Needed: 60 a year, to form the rim round the service opening of a robot's sealed hull. Coordinates are x forward from mid-wheelbase and y from the centre line.

- It fits between side walls at y = ±104 and reaches the hull's ends at x = -285 and 335.
- A battery reaching back to x = -192 and a shelf 174 mm wide reaching forward to x = 300 must lift out.
- Lid bushes with 8 mm necks: eight pairs at y = ±96, from x = -222 in steps of 78; two more pairs at y = ±32, x = -225 and 326.
- A 19 mm push button at (-264, -50) and a 12 mm antenna socket at (-269, -84).
- A hose pulls 500 N rearward, 52 mm above the rim at y = 53, through the bushes at x = -144.
- The lid gasket must stay evenly squeezed in wet use.

The opening should be as large as the rim allows. At 534 × 176 mm it passes the shelf with 1 mm each side and leaves 16 mm of rim along the walls. The bush holes lie in the middle of that rim, with 3.9 mm of metal on either side.

I laser cut it flat from 3 mm S355. The thickness keeps the narrow rim stiff between bushes 78 mm apart, and the stronger grade gives reserve at those small webs. The hose's sideways offset puts 500 × (53 + 96) / 192 = 388 N of rearward pull on the nearer bush. Its height adds a tipping moment of 500 × 52 = 26,000 N mm. If the hose's bracket took that alone, on its heel 33 mm behind the bushes, the nearer bush would also be pulled up with 26,000 / 33 × 149 / 192 = 611 N. Over a strip 26 mm wide, this bends the rim at the wall, 8 mm away, with 611 × 8 / (26 × 3² / 6) = 125 MPa, about a third of the yield strength. The wall weld beside the bush takes both pulls into the hull.

Holes are 8.2 mm for the necks, enough to drop the bushes in before welding. The rear 69 mm stays solid to carry the button and antenna. The opening's corners have a 5 mm radius.

The part in build123d (millimetres):

```python
"""Tub top."""

from build123d import *

TUB_REAR = -285
TUB_HALF = 106.5
TUB_FRONT = 335
WALL_T = 2.5
RIM_T = 3
ROOM_HALF = TUB_HALF - WALL_T
HATCH_X, HATCH_HALF = (-216, 318), 88
LID_X = (-232, 333)
LID_ROW, LID_PITCH, LID_EDGE = 96, 78, 7
BUSH_NECK = 8
LID_STATIONS = [-222 + k * LID_PITCH for k in range(8)]
SADDLE_STATIONS = (LID_STATIONS[1], LID_STATIONS[6])
SADDLE_SCREWS = [(x, s * LID_ROW) for x in SADDLE_STATIONS for s in (-1, 1)]
LID_SCREWS = [(x, s * LID_ROW) for x in LID_STATIONS if x not in SADDLE_STATIONS for s in (-1, 1)]
LID_SCREWS += [(x, s * LID_ROW / 3) for x in (LID_X[0] + LID_EDGE, LID_X[1] - LID_EDGE) for s in (-1, 1)]
WELD_PLAY = 0.2
REAR_PANEL = {"Power button": (-264, -50), "Antenna socket": (-269, -84)}  # x, y on the tub's top; the antenna stands a quarter wave (31 mm at 2.4 GHz) behind a steel cover that goes over the lid
PANEL = {"Stop button": (16, 20, 5, 9.5), "Power button": (19, 22, 3, 32), "Antenna socket": (12, 30, 3, 14), "Front antenna": (20, 44, 3, 16), "Antenna feedthrough": (12, 16, 10, 14),
         "Charge gauge": (22, 27, 4, 22), "Charging socket": (20, 26, 14, 20)}  # thread, head, its height, depth
PANEL_PLAY = 0.3


def outline(corners):
    """A sketch through corners (u, v) or (u, v, radius)."""
    with BuildSketch() as sketch:
        Polygon(*[c[:2] for c in corners], align=None)
        for u, v, *radius in corners:
            if radius:
                fillet(sketch.vertices().sort_by_distance((u, v, 0))[0], radius[0])
    return sketch.sketch


def hatch():
    """The opening in the tub's top."""
    (x0, x1), half = HATCH_X, HATCH_HALF
    return outline([(x0, -half, 5), (x1, -half, 5), (x1, half, 5), (x0, half, 5)])


with BuildPart() as top:
    with BuildSketch():
        with Locations(((TUB_REAR + TUB_FRONT) / 2, 0)):
            Rectangle(TUB_FRONT - TUB_REAR, 2 * ROOM_HALF)
        add(hatch(), mode=Mode.SUBTRACT)
        with Locations(*LID_SCREWS, *SADDLE_SCREWS):
            Circle((BUSH_NECK + WELD_PLAY) / 2, mode=Mode.SUBTRACT)
        for name, place in REAR_PANEL.items():
            with Locations(place):
                Circle((PANEL[name][0] + PANEL_PLAY) / 2, mode=Mode.SUBTRACT)
    extrude(amount=RIM_T)

result = top.part
```
